The belt drive in the front of a soldering robot's cross-beam needs a cover against solder and fingers. The head's saddle reaches round it above and below. Datum: centre of the beam, on the front edges of its two end plates; depth is counted from there.

- The end plates have M3 threads at 346.8 mm to each side, 39 mm above and below the middle. The beam is 700 mm long over them.
- The saddle's arms pass 56 mm above and below the middle. Its body runs 3.2 mm behind the datum, and the screw heads on the head's plate 9.8 mm in front.
- The beam's own edges lie 11.2 mm behind the datum.
- The rubber buffers that stop the saddle stand 0.7 mm behind the datum. They reach in to 309 mm left of the middle and 279 mm right of it.
- The temperature controller hangs beside the left end, and its top stands 1 mm above the beam's lower edge, in line with the cover. The right end is free.
- A hand may push with 200 N anywhere and must leave no bend.
- It must come off with the head in place.

Only the ends can hold this cover, because the saddle sweeps everything between. So it's a beam 694 mm long between screws, and thickness decides.

A flat 4.76 mm plate of 5052-H32, 106 mm wide, sees 200 x 694 / 4 / 400 mm³ = 87 MPa, less than half its yield of about 190. It would bow 21 mm if free, but near its ends it meets the buffers after 0.7 mm, and the beam's edges stop it after 11.2 mm at the latest, so the true stress is lower. If the saddle stands behind the hand, the plate touches it after 3.2 mm. That is accepted.

The width leaves 3 mm to each arm, and 5 mm remain to the head's screws. Being flat, it draws out endwise, to the right, once four screws are out. It is laser cut, its edges broken by 0.3 mm, which the program leaves undrawn, and powder coated. Two 20 x 6 mm slots lie near one end.

The part in CadQuery (millimetres):

```python
"""Beam cover. Solid plate; it draws out endwise, with the head in place.

x points down, y along the beam to the right, and z to the front. The brief's datum lies at z = COVER_LOW, on the cover's rear face.
"""

import cadquery as cq

SIDES = (-1, 1)
CLEAR = {3: 3.4, 4: 4.5, 5: 5.5, 6: 6.6}
LID_T = 4.76
PLATE_T = 6.35
BASE_W = 700
AXIS_W = 106
COVER_TOP = 27
COVER_LOW = COVER_TOP - LID_T
BEAM_L = BASE_W - 2 * PLATE_T
BEAM_COVER_SCREW_U = 39

BEAM_COVER_SCREWS = [(a * BEAM_COVER_SCREW_U, b * (BEAM_L + PLATE_T) / 2) for a in SIDES for b in SIDES]

cover = (
    cq.Workplane("XY", origin=(0, 0, COVER_LOW))
    .rect(AXIS_W, BASE_W)
    .extrude(LID_T)
    .edges("|Z")
    .fillet(1.5)
    .faces(">Z")
    .workplane(origin=(0, 0, COVER_TOP))
    .pushPoints([(-19, 322), (16, 322)])
    .slot2D(20, 6, 90)
    .cutThruAll()
    .pushPoints(BEAM_COVER_SCREWS)
    .hole(CLEAR[3])
)

result = cover
```
